Clamp screws draw this half of a split platter against a 7 mm titanium shaft with a hard coat; the opposite half holds their threads. Taking the load face and axis as datum, with x along the split and this half at negative y:
- The two M1.2 screws run along y at x ±9.5, 1.05 mm behind the face. Their heads are 2.5 mm across and 0.7 mm high, on spring packs 0.48 mm high, and the heads' undersides lie at y -2.73. Each pulls 9.5 N.
- Heads and springs must turn within a 23 mm circle.
- The shaft's collar, 7.5 x 2.2 mm, is centred 2.4 mm behind the face, and a shoulder lies at 4.55 mm.
- A holder is fixed by one M2 screw at x 5.5, y -5.5, 2 mm deep.
- The plate behind has an 11 mm opening, passed 0.9 mm off centre.

The halves may not touch. Dry running in vacuum at 4 K; 300 a year.

Springs need a flat to sit on, and a round rim offers none. Two notches therefore cut the disc away beyond x ±7.5 and below y -2.25. Each leaves an ear 2 mm thick between notch and split, with a 1.3 mm clearance hole. The heads then reach 11.3 mm from the axis, inside the 23 mm circle. But heads and springs are 2.5 mm across and centred only 1.05 mm behind the load face, so they stand 0.2 mm proud of it. A flat holder that reaches over them can't seat. Its designer is therefore asked to keep it within x ±8 beside them, or to mill a recess 0.3 mm deep over each, from x 8 to 11 on either side and from y -2 to -4, which clears them by 0.1 mm.

The notches stop at 7.5 mm so that 1 mm of metal stays beside the M2 thread.

The disc is 22 mm across and 2.1 mm thick. The bore is relieved by 0.1 mm at crown and split, so the half sits on two pads at 45 degrees and cannot wedge. A 9 mm boss makes the seat 4.5 mm long, and a race 2.24 mm wide holds the collar with 0.04 mm of play.

It is titanium grade 2, turned and honed in one disc with its partner, then split and notched, and the two stay a pair. The pads are gilded, since bare titanium would gall on the shaft in vacuum.

CAD program (CadQuery, mm):

```python
"""Notched half. The origin is on the axis, in the middle of the disc's thickness; the load face lies at z +1.05."""

import cadquery as cq

M2 = 2
M12_CLEAR = 1.3
JOURNAL_D = 7
COLLAR_W = 2.2
COLLAR_Z = -1.35
PLATTER_D = 22
SPLIT = 0.5
PLATTER_T = 2.1
SEAT_OD, SEAT_L = 9, 4.5                    # a boss at the rear lengthens the seats
LOAD_SQUARE = 11                            # load face: ISO M2 threads, 1.6 at the core, on three corners of this square, one in this half and two in the opposite one
NOTCH_X, NOTCH_Y, CLAMP_X = 7.5, 2.25, 9.5
RELIEF_D, RELIEF_AT = 5.2, 1                # 0.1 deep at crown and split, so that each half bears on two pads at 45 degrees
RACE_D, RACE_W = 7.7, COLLAR_W + 0.04
NOTCHED_LOADS = [(LOAD_SQUARE / 2, -LOAD_SQUARE / 2)]
CLAMP_HOLES = [(x, 0) for x in (-CLAMP_X, CLAMP_X)]


def platter_half(side, loads):
    """One half of the turned disc, on the +y or -y side of the split."""
    half = cq.Workplane("XY").circle(PLATTER_D / 2).extrude(PLATTER_T / 2, both=True)
    boss = cq.Workplane("XY", origin=(0, 0, PLATTER_T / 2)).circle(SEAT_OD / 2).extrude(-SEAT_L)
    half = half.union(boss)
    half = half.cut(cq.Workplane("XY").circle(JOURNAL_D / 2).extrude(SEAT_L, both=True))
    for x, y in [(RELIEF_AT, 0), (0, RELIEF_AT), (-RELIEF_AT, 0), (0, -RELIEF_AT)]:
        half = half.cut(
            cq.Workplane("XY").center(x, y).circle(RELIEF_D / 2).extrude(SEAT_L, both=True)
        )
    race = (
        cq.Workplane("XY", origin=(0, 0, COLLAR_Z))
        .circle(RACE_D / 2)
        .extrude(RACE_W / 2, both=True)
    )
    half = half.cut(race)
    keep = cq.Workplane("XY").box(2 * PLATTER_D, PLATTER_D, PLATTER_D).translate(
        (0, side * (SPLIT + PLATTER_D) / 2, 0)
    )
    half = half.intersect(keep)
    return half.cut(
        cq.Workplane("XY").pushPoints(loads).circle(M2 / 2).extrude(SEAT_L, both=True)
    )


clamp_holes = (
    cq.Workplane("XZ")
    .pushPoints(CLAMP_HOLES)
    .circle(M12_CLEAR / 2)
    .extrude(PLATTER_D, both=True)
)
notch = (
    cq.Workplane("XY")
    .rect(PLATTER_D, PLATTER_D)
    .extrude(PLATTER_T, both=True)
    .translate((NOTCH_X + PLATTER_D / 2, -NOTCH_Y - PLATTER_D / 2, 0))
)

result = (
    platter_half(-1, NOTCHED_LOADS)
    .cut(clamp_holes)
    .cut(notch)
    .cut(notch.mirror("YZ"))
)
```
